The guide track of a door closer is an aluminium channel with one raw end in plain view. This piece closes it.
- Channel: 32 mm wide, 28 high, walls 2.5, open below by a 24 mm slot between two lips 2.5 thick.
- Ribs on both side walls, 12 to 14 mm above the underside, leave 24 between them.
- The roof has a 6 mm hole on the centre-line, 13 mm from the channel's end.
- A roller runs inside, 4.7 to 9.7 mm above the underside; its edge comes to 16.7 mm from the end.
- It is pushed in by hand, without tools, and must stay in when the track is wiped.
- Indoors. 50,000 a year.

A snap fit needs no tool and no screw, so I mould the plug in ABS. An end plate just over 2 mm thick covers the channel's full 32 × 28. Two tongues, each 1.6 thick, reach inside: a floor that lies on the lips and a prong under the roof. Both are 26.4 wide in the 27 mm channel and pass below and above the ribs.

The prong carries a barb 0.8 high, with a ramp in front, that springs up into the roof's hole. To get in, the prong bends by 0.8 at 11.4 mm from its root: 3 × 1.6 × 0.8 / (2 × 11.4²) = 1.5% strain, which ABS takes. The floor is 12 long and ends 4.7 short of the roller.

The mould parts down the plug's middle, with 0.6 degrees of draft to either side, so the space between the tongues needs no slide.

The part in OpenSCAD (millimetres):

```openscad
// Track plug. An end plate with a floor that lies on the lips and a prong that snaps into the track's roof.

$fn = 96;

TRACK_W = 32;
TRACK_H = 28;
TRACK_WALL = 2.5;
STOPPER_L = 12;
STOPPER_WALL = 2;
PRONG_L = 15;
PRONG_T = 1.6;
BARB_X = 10;
BARB_H = 0.8;
TAPER = 0.6;    // degrees
FILLET_R = 0.6;

roof = TRACK_H - TRACK_WALL;
inside = TRACK_W / 2 - TRACK_WALL;
catch = BARB_X + 0.6;

function unit(v) = v / norm(v);
function left(v) = [-v[1], v[0]];

// counterclockwise outline with every edge moved inwards by d
function inset(pts, d) = let (n = len(pts)) [
    for (i = [0:n - 1])
        let (
            a = left(unit(pts[i] - pts[(i + n - 1) % n])),
            b = left(unit(pts[(i + 1) % n] - pts[i]))
        )
        pts[i] + d * (a + b) / (1 + a * b)
];

function arc(c, r, from, to) = [
    for (a = [from:-360 / $fn:to]) c + r * [cos(a), sin(a)]
];

// XZ outline, extruded by w to each side of y = 0 and narrowing outwards
module drafted(pts, w) {
    n = len(pts);
    end = inset(pts, w * tan(TAPER));
    polyhedron(
        points = concat(
            [for (p = end) [p[0], -w, p[1]]],
            [for (p = pts) [p[0], 0, p[1]]],
            [for (p = end) [p[0], w, p[1]]]
        ),
        faces = concat(
            [[for (i = [n - 1:-1:0]) i]],
            [[for (i = [0:n - 1]) 2 * n + i]],
            [for (k = [0, n], i = [0:n - 1])
                [k + i, k + (i + 1) % n, k + n + (i + 1) % n]],
            [for (k = [0, n], i = [0:n - 1])
                [k + i, k + n + (i + 1) % n, k + n + i]]
        )
    );
}

module plate() {
    back = -(STOPPER_WALL + 0.2);
    drafted([[back, 0], [0, 0], [0, TRACK_H], [back, TRACK_H]], TRACK_W / 2);
}

// floor and prong, joined by a web inside the plate
module arms() {
    drafted(concat(
        [
            [-1, TRACK_WALL + 0.2],
            [STOPPER_L, TRACK_WALL],
            [STOPPER_L, TRACK_WALL + PRONG_T]
        ],
        arc([FILLET_R, TRACK_WALL + PRONG_T + FILLET_R], FILLET_R, 270, 180),
        arc([FILLET_R, roof - PRONG_T - FILLET_R], FILLET_R, 180, 90),
        [
            [PRONG_L, roof - PRONG_T],
            [PRONG_L, roof],
            [-1, roof - 0.2]
        ]
    ), inside - 0.3);
}

module barb() {
    rotate([90, 0, 0])
        linear_extrude(2, center = true)
            polygon([
                [catch, roof - 1],
                [PRONG_L - 1, roof - 1],
                [PRONG_L - 1, roof - 0.2],
                [catch + 0.8, roof + BARB_H],
                [catch, roof + BARB_H]
            ]);
}

union() {
    plate();
    arms();
    barb();
}
```
